A toy robot's left arm turns at the shoulder by hand, and this is its front half, cemented to a rear half on the plane of the shoulder axis. From the middle of the shoulder ball, the body has a spherical socket of 6.6 mm radius and a wall between 3.95 and 6.0 mm inboard, with a 7.6 mm bore that closes round the arm from front and rear; 2.8 mm are free behind the wall. On the socket's floor an 8.5 by 1 mm O-ring must be squeezed to 0.75 mm. The rear half brings two pins, 1.2 mm across and 2 mm long, at 2.7 outboard and 2.9 down, and at 8.4 outboard and 23.9 down. A child's pull of 67 N for 10 s acts on the fist, 6.7 mm outboard and 31.6 mm down, along the arm or straight outward. Yearly need: 200,000.

The outward pull decides the material: 67 × 31.6 = 2,120 N mm at the shoulder. The two halves form a 7.4 mm peg with a 4 mm core, whose section modulus is 36.4 mm³, so bending gives 58 MPa, and the pull itself adds 2. ABS would yield near 40 MPa; polycarbonate holds to about 60. That leaves no margin, so the arm must be tested.

The same pull sets the width of the upper arm. A slim one, 5.5 mm wide across its slant and 6.8 mm deep in both halves together, has a section modulus of about 22 mm³ just below the ball, some 4.7 mm down. The pull has a lever of 26.9 mm there, so bending would give 67 × 26.9 / 22 = 82 MPa, and polycarbonate yields. So the arm is up to 1.9 mm fuller on the outboard side, where nothing is in its way, and this runs out 10 mm down. Its narrowest section, some 4 mm down, is 7 mm wide and has about 35 mm³: 67 × 27.6 / 35 = 53 MPa, less than in the peg.

This counts on both halves, so the rear half's designer is asked for the same outboard edge on the joint: 5.9 mm outboard at 0.4 down, inside the ball, 8.0 at 2.9 down, 9.7 at 6.7 and 10.4 at 10.2.

Behind the body's wall the peg ends in a flange 11.4 mm across and 2 mm thick, with 0.03 mm of end play. An 8.5 mm collar centres the O-ring, and the ball's flat squeezes it.

The half is injection moulded and drawn forward from the joint. Forearm and fist are hollow, with walls of about 1.1 mm, and the ball has 2 mm. The upper arm is only some 3 mm deep in this half and stays solid. Two 3.4 mm bosses take the pins in 1.35 mm holes 2.5 mm deep.

CAD program (FreeCAD, mm):

```python
"""Left arm front."""

import math

import FreeCAD as App
import Part
from FreeCAD import Vector

FRONT = Vector(0, -1, 0)  # the way along y in which the half shell is drawn from its core
UP_TO_FRONT = App.Rotation(Vector(1, 0, 0), 90)
DRAFT = 1
SLOPE = math.tan(math.radians(DRAFT))
RIB_DRAFT = 0.7
PAST = 2  # lofts run this far past the seam before they are trimmed
LINE_DEPTH, LINE_ANGLE, LINE_STEP = 0.3, 112, 2  # V-grooves
SHOULDER = (23.7, 0, 59.2)
BALL_R, BALL_FLAT, BALL_RING_R = 6.4, -3.2, 3.7
UPPER_ARM = ((-18.5, 4.3, 11.8, 2.6, 5.6), (-14.6, 3.9, 11.5, 2.5, 5.3), (-10.2, 3.2, 10.4, 2.6, 4.7), (-6.7, 2, 9.7, 2.8, 4),
             (-2.9, -0.4, 8, 3.2, 3.5), (-0.4, -1.8, 5.9, 3.2, 3.2))  # full outboard below the ball, for the pull on the fist
PLAN = {UPPER_ARM: (0.5, 2.3, 2.3, 2.3, 2.3)}
FOREARM_AT, FOREARM_R, FOREARM_HALF, FOREARM_TILT = (8.4, 0, -24.3), 7.2, 11.2, 5
FIST_AT, FIST_R = (6.7, -0.7, -31.6), 5
CUFF_AT, CUFF_SLANT, CUFF_R = (6.7, 0, -31.6), 30, 1.3  # the forearm ends in a slanted, rolled edge round the fist
PLATE_EDGE, PLATE_RISE = ((11, -15.2), (11.8, -22), (13.6, -24.2), (13.8, -27), (12.8, -30.6), (10.6, -33.4)), 0.35
DIMPLES, DIMPLE_R = ((12.3, -24.9), (11.8, -27.8)), 0.6
ELBOW_TAB, ELBOW_TAB_Y = ((4.8, -17), (5.9, -12.9), (9.5, -12.9), (10.6, -17)), (1.7, 3.5)
PLAY = 0.15  # between moulded pieces
PEG_BORE, PEG_PLAY, PEG_CORE, PEG_FLANGE_D, PEG_FLANGE_T, PEG_END_PLAY = 7.6, 0.2, 4, 11.4, 2, 0.03
FRICTION_RING, FRICTION_GAP = (8.5, 1), 0.75  # an O-ring, squeezed between the ball and the floor of its socket
PAD_X = 17.7
ARM_PINS, ARM_PIN_D, ARM_PIN_L, ARM_BOSS_D = ((2.7, -2.9), (8.4, -23.9)), 1.2, 2, 3.4
ARM_WALL, BALL_WALL = 1.1, 2
FOREARM_ROOM_AT, FOREARM_ROOM_HALF, ROOM_BLUNT = (8.4, 0, -24), 9.6, 0.2


def running(steps):
    """The running total of some steps, from 0."""
    run = [0]
    for step in steps:
        run.append(run[-1] + step)
    return run


def span(run, s):
    """The index of the step in which s lies."""
    return min(sum(r <= s for r in run), len(run) - 1) - 1


def flowing(rows, count=240):
    """Many rows on curves that pass through the given ones and never overshoot them."""
    steps = [math.hypot(b[0] - a[0], max(abs(v - u) for u, v in zip(a[1:], b[1:]))) for a, b in zip(rows, rows[1:])]
    rates = [[(v - u) / h for u, v in zip(a, b)] for a, b, h in zip(rows, rows[1:], steps)]
    slopes = [rates[0], *([2 * p * q / (p + q) if p * q > 0 else 0 for p, q in zip(a, b)] for a, b in zip(rates, rates[1:])), rates[-1]]
    run, out = running(steps), []
    for i in range(count + 1):
        k = span(run, run[-1] * i / count)
        t, h = (run[-1] * i / count - run[k]) / steps[k], steps[k]
        out.append([(1 + 2 * t) * (1 - t) ** 2 * a + t * (1 - t) ** 2 * h * p + t * t * (3 - 2 * t) * b + t * t * (t - 1) * h * q
                    for a, b, p, q in zip(rows[k], rows[k + 1], slopes[k], slopes[k + 1])])
    return out


def at_even_steps(points, count):
    run = running(math.dist(a, b) for a, b in zip(points, points[1:]))
    out = []
    for i in range(count):
        s = run[-1] * i / (count - 1)
        k = span(run, s)
        out.append([u + (v - u) * (s - run[k]) / (run[k + 1] - run[k]) for u, v in zip(points[k], points[k + 1])])
    return out


def half_section(row, plan, tilt):
    """One level of a half body: two superellipse quarters that lean in from the seam by the draft."""
    z, x0, x1, depth = row[:4]
    crown, quarters = x0 + plan[0] * (x1 - x0), []
    for edge, across, along in ((x0, *plan[1:3]), (x1, *plan[3:])):
        lean, past = math.copysign(SLOPE, edge - crown), min(PAST, depth / 2)
        curve = [(math.cos(t) ** (2 / across), math.sin(t) ** (2 / along)) for t in (math.pi / 2 * k / 200 for k in range(200))]
        quarters.append([(edge + lean * past, -past), *((crown + (edge - crown - lean * depth * v) * u, depth * v) for u, v in curve)])
    points = [Vector(x, -d, z + tilt * d) for x, d in at_even_steps([*quarters[0], (crown, depth), *quarters[1][::-1]], 27)]
    spline = Part.BSplineCurve()
    spline.interpolate(Points=points, Parameters=[float(i) for i in range(len(points))])
    return Part.Wire([spline.toShape(), Part.makeLine(points[-1], points[0])])


def sculpted(rows):
    """The front half of a sculpted body. Its flat ends have draft too."""
    levels = at_even_steps(flowing(rows), 16)
    z0, z1 = rows[0][0], rows[-1][0]
    tilt = math.tan(math.radians(RIB_DRAFT))
    sections = [half_section(r, PLAN[rows], tilt * (z0 + z1 - 2 * r[0]) / (z1 - z0)) for r in levels]
    return Part.makeLoft(sections, True, False, False, 8)


def beyond(origin, normal):
    """A large block that stands on a plane, on the side of its normal."""
    block = Part.makeBox(100, 100, 100, Vector(-50, -50, 0))
    block.Placement = App.Placement(Vector(origin), App.Rotation(Vector(0, 0, 1), normal))
    return block


def drafted(normal):
    """The normal of a plane along the pull that falls away from the given one with the distance from the seam."""
    return normal + FRONT * math.tan(math.radians(RIB_DRAFT))


def outline(points):
    return Part.makePolygon([*points, points[0]])


def lead_in(d, at, way, size=0.3):
    """The chamfer at the mouth of a hole that runs from at along way."""
    return Part.makeCone(d / 2 + 2 * size, d / 2 - 0.1, 2 * size + 0.1, at - way * size, way)


def ellipsoid(across, along, blunt=0):
    """A body of revolution about z, with blunt taken off each end."""
    top, bottom = Vector(0, 0, along), Vector(0, 0, -along)
    ellipse = Part.Ellipse(top, Vector(0, across, 0), Vector(0, 0, 0))
    arc = Part.ArcOfEllipse(ellipse, 0, math.pi).toShape()
    body = Part.Face(Part.Wire([arc, Part.makeLine(bottom, top)])).revolve(Vector(0, 0, 0), Vector(0, 0, 1), 360)
    if blunt:
        half = along - blunt
        body = body.common(Part.makeBox(3 * across, 3 * across, 2 * half, Vector(-1.5 * across, -1.5 * across, -half)))
    return body


def rays(chain, step=LINE_STEP):
    """The starts of rays toward the front through a chain of edges in x and z, edge by edge."""
    return [edge.discretize(max(1, round(edge.Length / step)) + 1) for edge in chain]


def struck(body, start):
    """Where a ray toward the front leaves a body, and the normal there."""
    inside = body.common(Part.makeLine(start, start + FRONT * 30))
    spot = min(inside.Vertexes, key=lambda v: v.Y).Point
    face = min(body.Faces, key=lambda f: f.distToShape(Part.Vertex(spot))[0])
    normal = face.normalAt(*face.Surface.parameter(spot))
    return spot, normal if normal.dot(FRONT) > 0 else normal * -1


def groove(body, runs, depth, angle=LINE_ANGLE):
    """The cutters of a V-groove that follows a body's face through the places where runs of rays leave it, mitred from run to run."""
    hits = [[struck(body, ray) for ray in run] for run in runs]
    chain = [hits[0][0], *(hit for run in hits for hit in run[1:])]
    ways = [(b[0] - a[0]).normalize() for a, b in zip(chain, chain[1:])]
    sections = []
    for (spot, normal), a, b in zip(chain, [ways[0], *ways], [*ways, ways[-1]]):
        flank = normal.cross(a + b) * ((depth + 0.15) * math.tan(math.radians(angle / 2)) / (1 + a.dot(b)))
        over = spot + normal * 0.15
        sections.append(outline([spot - normal * depth, over + flank, over - flank]))
    ends = running(len(run) - 1 for run in runs)
    return [Part.makeLoft(sections[a:b + 1], True, False, False, 8) for a, b in zip(ends, ends[1:])]


def forearm(grow=0):
    """A bulb whose end is cut on the slant and rolled."""
    bulb = ellipsoid(FOREARM_R + grow, FOREARM_HALF + grow)
    bulb.Placement = App.Placement(Vector(FOREARM_AT), App.Rotation(Vector(0, 1, 0), -FOREARM_TILT))
    slant = math.radians(CUFF_SLANT)
    normal = Vector(math.sin(slant), 0, math.cos(slant))
    bulb = bulb.cut(beyond(Vector(CUFF_AT) - normal * grow, normal * -1))
    end = [f for f in bulb.Faces if isinstance(f.Surface, Part.Plane)][0]
    return bulb.makeFillet(CUFF_R + grow, end.Edges)


def fist():
    """A ball that stands a little forward of the seam."""
    x, y, z = FIST_AT
    r = FIST_R * math.sqrt(0.5)
    tip, side = Vector(0, y - FIST_R, 0), Vector(0, y, FIST_R)
    arc = Part.Arc(tip, Vector(0, y - r, r), side).toShape()
    rest = Part.makePolygon([side, Vector(0, PAST, FIST_R), Vector(0, PAST, 0), tip])
    ball = Part.Face(Part.Wire([arc, *rest.Edges])).revolve(Vector(0, 0, 0), Vector(0, 1, 0), 360)
    return ball.translated(Vector(x, 0, z))


def elbow_tab():
    """A trapezoid with flanks of 20 degrees."""
    (x0, z0), (x1, z1), (x2, _), (x3, _) = ELBOW_TAB
    y0, y1 = ELBOW_TAB_Y
    inset = (y1 - y0) * math.tan(math.radians(20))
    lean = (x1 - x0) / (z1 - z0)
    low, high = inset * (math.hypot(1, lean) + lean), inset * (math.hypot(1, lean) - lean)
    top = ((x0 + low, z0 + inset), (x1 + high, z1 - inset), (x2 - high, z1 - inset), (x3 - low, z0 + inset))
    return Part.makeLoft([outline([Vector(x, -y, z) for x, z in points]) for points, y in ((ELBOW_TAB, y0), (top, y1))], True, True)


def arm_skin():
    """The front half of the left arm, still solid and not yet trimmed at the seam."""
    corners = [Vector(x, 0, z) for x, z in PLATE_EDGE]
    spline = Part.BSplineCurve()
    spline.interpolate(Points=corners[2:])
    edge = [Part.makeLine(corners[0], corners[1]), Part.makeLine(corners[1], corners[2]), spline.toShape()]
    rest = Part.makePolygon([corners[-1], Vector(9.8, 0, -37), Vector(20, 0, -37), Vector(20, 0, -12), Vector(10.8, 0, -12), corners[0]])
    plate = Part.Face(Part.Wire([*edge, *rest.Edges])).translated(Vector(0, 10, 0)).extrude(FRONT * 20)
    plate = plate.common(forearm(PLATE_RISE))

    rise = math.sqrt(BALL_R ** 2 - BALL_RING_R ** 2)
    skin = Part.makeSphere(BALL_R)
    skin.Placement = App.Placement(Vector(0, 0, 0), UP_TO_FRONT)
    ring = outline([Vector(BALL_RING_R + r, -(rise + h), 0) for r, h in ((-0.35, 0.6), (-0.25, -0.2), (0.2, -0.5), (0.5, 0.2))])
    skin = skin.cut(Part.Face(ring).revolve(Vector(0, 0, 0), Vector(0, 1, 0), 360))
    skin = skin.cut(beyond((BALL_FLAT, 0, 0), drafted(Vector(-1, 0, 0))))

    bulb = forearm()
    skin = skin.fuse(sculpted(UPPER_ARM)).fuse(bulb)
    skin = skin.cut(groove(bulb, rays([e.translated(Vector(-0.2, 0, 0)) for e in edge]), LINE_DEPTH - 0.05))
    skin = skin.fuse(plate).fuse(fist()).fuse(elbow_tab())
    for x, z in DIMPLES:
        spot, normal = struck(bulb, Vector(x, 0, z))
        skin = skin.cut(Part.makeCone(DIMPLE_R - 0.35, DIMPLE_R + 0.35, 0.5, spot - normal * 0.25, normal))
    return skin


def arm_outside():
    """The arm half before it is hollowed, with half of the flanged peg."""
    flange, collar = PAD_X - PEG_END_PLAY - SHOULDER[0], BALL_FLAT - FRICTION_GAP + PEG_PLAY
    # the collar that centres the friction ring, the peg and its flange
    r0, r1, seat = (PEG_BORE - PEG_PLAY) / 2, PEG_FLANGE_D / 2, FRICTION_RING[0] / 2
    profile = ((BALL_FLAT + 1, 0), (BALL_FLAT + 1, seat), (collar, seat), (collar - 0.35, r0), (flange, r0), (flange - 0.03, r1 - 0.4), (flange - 0.4, r1),
               (flange - PEG_FLANGE_T + 0.1, r1), (flange - PEG_FLANGE_T, 1), (flange - PEG_FLANGE_T, 0))
    peg = Part.Face(outline([Vector(x, y, 0) for x, y in profile])).revolve(Vector(0, 0, 0), Vector(1, 0, 0), 360)
    return arm_skin().fuse(peg).cut(beyond((0, 0, 0), FRONT * -1))


def arm_inside():
    """The rooms in the peg, the ball, the forearm and the fist, round the bosses of the pins; the arm's root stays solid"""
    ball = Part.makeSphere(BALL_R - BALL_WALL)
    ball.Placement = App.Placement(Vector(0, 0, 0), UP_TO_FRONT)
    ball = ball.cut(beyond((BALL_FLAT + BALL_WALL, 0, 0), drafted(Vector(-1, 0, 0))))

    core_x = PAD_X - SHOULDER[0] - PEG_FLANGE_T - 0.5
    core = Part.makeCylinder(PEG_CORE / 2, -core_x, Vector(core_x, 0, 0), Vector(1, 0, 0))

    bulb = ellipsoid(FOREARM_R - ARM_WALL, FOREARM_ROOM_HALF, ROOM_BLUNT)
    bulb.Placement = App.Placement(Vector(FOREARM_ROOM_AT), App.Rotation(Vector(0, 1, 0), -FOREARM_TILT))

    hand = Part.makeCone(FIST_R - ARM_WALL, FIST_R / 2 - 0.3, FIST_R - FIST_AT[1] - ARM_WALL - 0.5)
    hand.Placement = App.Placement(Vector(FIST_AT[0], 0, FIST_AT[2]), UP_TO_FRONT)

    room = ball.fuse(core).fuse(bulb).fuse(hand)
    for x, z in ARM_PINS:
        boss = Part.makeCone(ARM_BOSS_D / 2 - 8 * SLOPE, ARM_BOSS_D / 2 + 8 * SLOPE, 16)
        boss.Placement = App.Placement(Vector(x, 8, z), UP_TO_FRONT)
        room = room.cut(boss)
    for x, z in ARM_PINS:
        hole = Part.makeCylinder((ARM_PIN_D + PLAY) / 2, ARM_PIN_L + 0.5)
        hole.Placement = App.Placement(Vector(x, 0, z), UP_TO_FRONT)
        room = room.fuse(hole).fuse(lead_in(ARM_PIN_D + PLAY, Vector(x, 0, z), FRONT, 0.2))
    return room


def make_left_arm_front():
    return arm_outside().cut(arm_inside()).removeSplitter()


result = make_left_arm_front()
Part.show(result)
```
